- The latch holds a spring-loaded cradle down until a trip bar frees it. It should press only lightly on that bar.
- Datum: its 3 mm pivot pin; u up the panel, h away from it.
- Frame walls are 23 mm apart.
- The cradle, 2 mm thick, ends at u = 5.0. Its nose pushes outwards at h = 11, with an estimated 70 N when the breaker is on and 176 N as the handle passes over centre. Its tail reaches down to h = -4.1.
- The trip bar's catch is 6 mm wide, with its end face at u = 5.1, from h = 19.3 to 21.5. To trip, it drops by about 2 mm, and the latch must then swing 10° towards the bar.
- A 3 mm rest pin is at (3.6, -7).
- A torsion spring, 13.3 mm long and free to slide on the pivot pin, has a leg that presses at u = 5.2, h = 8.
- Contact faces are greased. Volume: 50,000 a year.

To load the trip bar lightly, the cradle must bear close to the pivot and the bar far from it. The nose acts 5.8 mm from the pivot and the catch 20.8 mm, so 70 N becomes 70 × 5.8 / 20.8 = 20 N.

The latch is a 1.2 mm web with two bent ears for the pivot pin, 22.2 mm wide to fit the frame.

- **Lower window:** 3.6 mm wide, its top edge holds the nose. It reaches down to h = -5.2 to clear the cradle's tail.
- **Upper window:** the catch bears on the web 1.4 mm above this opening. Once it drops that far, it enters the window and the latch swings free.
- **Lower end:** it leans on the rest pin.
- **Wings:** the web widens to 21.2 mm at the spring's leg, so that a spring that slides along its pin can't slip off.

DC01 steel stamps and bends easily. Case-hardening afterwards gives the windows' edges a hard face, and zinc plating protects it.

The model, in build123d:

```python
"""Latch."""

from build123d import *

SEAM = 70
THIN = 1.2
LATCH_W = 22.2
LATCH = Vector(45.3, 49)
BAR = Vector(41, SEAM)
WEB = 5.2
NOSE_H = 60
CATCH = 1.4


def channel(plane, width, web, tip, t, r):
    side = (width - t) / 2
    return plane, [(-side, tip), (-side, web), (side, web), (side, tip)], t, r


LATCH_FOLD = channel(Plane.ZX, LATCH_W, WEB + THIN / 2, -5, THIN, 1.2)


def pane(w, l, *places, r=0):
    with BuildSketch() as s:
        with Locations(*places or [(0, 0)]):
            RectangleRounded(w, l, r) if r else Rectangle(w, l)
    return s.sketch


def rect(x0, x1, y0, y1, r=0):
    return pane(x1 - x0, y1 - y0, ((x0 + x1) / 2, (y0 + y1) / 2), r=r)


def disc(d, *places):
    with BuildSketch() as s:
        with Locations(*places or [(0, 0)]):
            Circle(d / 2)
    return s.sketch


def pad(sketch, start, end, taper=0, plane=Plane.XY, mode=Mode.ADD):
    """Extrudes a sketch between two levels; a positive taper narrows it on the way."""
    way, level = plane.z_dir * (end - start), plane.offset(start)
    prisms = extrude(level * sketch, way.length, dir=way.normalized(), mode=Mode.PRIVATE).solids()
    if taper:
        prisms = [s.draft(s.faces().filter_by(plane, reverse=True), Plane(level.origin, z_dir=way), taper) for s in prisms]
    add(prisms, mode=mode)


def cut(sketch, start=-99, end=99, taper=0, plane=Plane.XY):
    pad(sketch, start, end, taper, plane, Mode.SUBTRACT)


def trim(sketch, plane=Plane.XY):
    pad(sketch, -99, 99, 0, plane, Mode.INTERSECT)


def fold(section, start, end):
    plane, points, t, r = section
    with BuildSketch() as s:
        with BuildLine():
            FilletPolyline(*points, radius=r + t / 2)
        trace(line_width=t)
    pad(s.sketch, start, end, plane=plane)


side, nose, catch = LATCH_W / 2 - 2 * THIN, NOSE_H - LATCH.Y, BAR.Y + 0.5 - CATCH - LATCH.Y
with BuildPart() as p:
    fold(LATCH_FOLD, -4, 4)
    trim(rect(-4, 12, -4, 4, 3.5))
    pad(rect(-9.5, catch + 3.6, 0.7 - side, side - 0.7, 1.5), WEB, WEB + THIN, plane=Plane.YZ)
    pad(pane(4.5, LATCH_W - 1, (8.5, 0), r=1), WEB, WEB + THIN, plane=Plane.YZ)  # wings keep the spring's leg on the web
    cut(rect(-5.2, nose, -1.8, 1.8, 0.5), plane=Plane.YZ)
    cut(rect(catch - 5.6, catch, -4.4, 4.4, 0.6), plane=Plane.YZ)
    cut(disc(3.2))

result = p.part
```
